Two plastic covers close the gear room of a bed actuator from opposite sides, and each needs a seal against splashes to IP54. Each cover's rim is 81.5 mm long and 102 mm high, with 13 mm corner radii at one end and 4 mm at the other, and its wall is 2.5 or 3 mm thick; the top and bottom edges of the thicker rim slope in by 1.5 degrees from near their middles, by up to 0.9 mm. The seal lies in a 1 mm deep rebate in the painted housing, open to the gear room, and the rim stops 2 mm above the rebate's floor. That floor is 2.2 mm wide along most of the top and bottom, 2.7 mm at the end with the 13 mm corners and 3.2 mm at the other. Small screws hold the covers, so the seal must be soft, and it must stay in place on the housing while a cover is off; 40,000 pieces a year.

Moulded covers on a cast housing won't close evenly, and small screws can't press a hard seal flat. Self-adhesive foam suits both: it yields easily and stays on the housing when the cover comes off.

The sheet is 3 mm thick and squeezed to 2 mm, by a third, so the rims may be some tenths out of flat and still seal. The frame is 3.3 mm wide, and drops into the rebate with 0.2 mm to spare all round, without being stretched. It covers the 2.5 mm rim, and all but 0.6 mm of the 3 mm rim where that slopes in.

The rebate's floor is too narrow for it, though. Along the top and bottom the foam hangs up to 1.3 mm over the gear room, and near the ends of the sloping rim only 1.2 mm of it is pinched, too little to count on against splashes once cover and housing sit some tenths out of line. So the housing's designer is asked to make the walls above and below the gear room 1 mm thicker on the inside. The floor there is then 3.2 mm wide, the foam hangs over it by only 0.3 mm, and at least 2.2 mm is pinched. That leaves the connector board in the gear room only 0.3 mm from the lower wall, too little for a painted casting, so the board's designer is asked to cut its lower edge back by 0.5 mm, which makes the gap 0.8 mm. The gasket itself fits the wider floor without a change.

It is cut in one piece with a steel-rule die, so there is no joint to leak. The outline is the same above and below its middle line. Turned over, one shape fits both sides of the housing.

The part in CadQuery (millimetres):

```python
"""Cover gasket."""

import cadquery as cq

GASKET_T = 3
GASKET_W = 3.3
COVER = (17.5, 99, -47.5, 54.5)  # x0, x1, z0, z1 at the rim
COVER_REAR_R, COVER_FRONT_R = 13, 4


def plate(x0, x1, z0, z1, rear_r, front_r, inset=0.0):
    return (
        cq.Workplane("XZ")
        .center((x0 + x1) / 2, (z0 + z1) / 2)
        .rect(x1 - x0 - 2 * inset, z1 - z0 - 2 * inset)
        .extrude(GASKET_T)
        .edges("|Y and <X")
        .fillet(rear_r - inset)
        .edges("|Y and >X")
        .fillet(front_r - inset)
    )


gasket = plate(*COVER, COVER_REAR_R, COVER_FRONT_R).cut(
    plate(*COVER, COVER_REAR_R, COVER_FRONT_R + 0.5, GASKET_W)
)

result = gasket
```
